Two one-litre glass bottles, 101 mm in diameter, and a syringe pump's valve and syringe can leak inside a laboratory cabinet, and this pan must catch both litres, which may be salt solutions or ethanol. It stands on the cabinet floor in a space 548 mm wide and 384 mm deep; from the front left corner of that space, the bottles stand in the pan at 165 and 340 mm across and 224 back, and the syringe hangs at 485 across and 362 back. Separate flat plates close the pan's front and rear, the pump's plunger carriage comes down to 30 mm above the floor over the rear edge, and 40 pans are made a year.

Two litres have to fit around two standing bottles, below a carriage only 30 mm up.

The base is 490 x 364 mm, which puts the bottles and the syringe over one pan. Around the bottles, two litres stand 2,000,000 / (487 x 364 - 2 x 8,012) = 12.4 mm deep. The sides are 25 mm high, 23.5 inside, so the pan holds about 3.8 litres and tolerates a floor that is not quite level. The same height on the rear plate passes 5 mm under the carriage.

The sheet is 1.5 mm 316 stainless, which resists chlorides better than 304 and needs no coating that ethanol could attack. It is laser cut and folded up along the left and right only, at an inside radius of 1.5 mm. Both ends stay open and straight, so flat plates can be welded across them tightly, with no folded corners to close.

CAD program (FreeCAD, mm):

```python
"""Drip pan.

The origin is under the middle of the base, 280 across and 198 back from the
front left corner of the space; x runs right, y to the rear and z up.
"""

import math

import FreeCAD as App
import Part
from FreeCAD import Vector

T = 1.5  # sheet, bent at an inside radius of one thickness
PAN = (490, 364, 25)

x = PAN[0] / 2
y = -PAN[1] / 2
flat = x - 2 * T  # half the width of the floor between the bends


def floor(z):
    """Line across the floor at height z."""
    return Part.LineSegment(Vector(-flat, y, z), Vector(flat, y, z)).toShape()


def bend(side, r):
    """Quarter circle from the wall on the given side down to the floor."""
    middle = Vector(side * flat, y, 2 * T)
    s = r * math.sqrt(0.5)
    return Part.Arc(
        middle + Vector(side * r, 0, 0),
        middle + Vector(side * s, 0, -s),
        middle + Vector(0, 0, -r),
    ).toShape()


def wall(side):
    """Edges of the wall on the given side, up the outside and down the inside."""
    return Part.makePolygon([
        Vector(side * x, y, 2 * T),
        Vector(side * x, y, PAN[2]),
        Vector(side * (x - T), y, PAN[2]),
        Vector(side * (x - T), y, 2 * T),
    ]).Edges


outline = [floor(0), bend(1, 2 * T)] + wall(1) + [bend(1, T)]
outline += [floor(T), bend(-1, T)] + wall(-1)[::-1] + [bend(-1, 2 * T)]

section = Part.Face(Part.Wire(outline))
pan = section.extrude(Vector(0, PAN[1], 0))

result = pan
Part.show(result)
```
